Between a robot's hand and the frame of its tray we need a short stand-off, two in each hand, 4,000 a year.

Start from the face of the steel plate inside the hand. It is 4 mm thick with a 5.5 mm hole, and an M5 × 12 screw comes through it from behind. The hand's plastic skin reaches up to 20 mm from that face, with a 12.6 mm hole for the post. Beyond the skin lies the frame's flange, 3 mm aluminium with a 5.5 mm wide slot, held by another M5 × 12. The flange must not touch the skin.

Trays, frames and dishes hang across the posts; with a jolt, count on 35 N for each. Food and damp cloths come near.

A plain turned bush with one thread right through is the cheapest piece that takes a screw from each end. I make it from free-cutting steel and zinc plate it.

It is 24 mm long, which keeps the flange at least 4 mm off the hand's skin. One screw reaches 8 mm in and the other 9 mm, so they never meet.

The diameter is 12 mm, just under the hole in the skin. That gives the widest possible foot on plate and flange, and the foot resists tilting. Bending is slight: 35 N × 24 mm = 0.84 N·m on 164 mm³, about 5 MPa.

Both ends are faced square and have a 0.5 mm chamfer on the outside. They are alike, so the post fits either way round.

The part in CadQuery (millimetres):

```python
"""Tray post."""

import cadquery as cq

POST_D = 12
POST_L = 24
LEAD_IN = 0.5

result = (
    cq.Workplane("XY")
    .circle(POST_D / 2)
    .extrude(POST_L)
    .faces("<Z or >Z")
    .edges()
    .chamfer(LEAD_IN)
    .faces(">Z")
    .workplane()
    .hole(5)
)
```
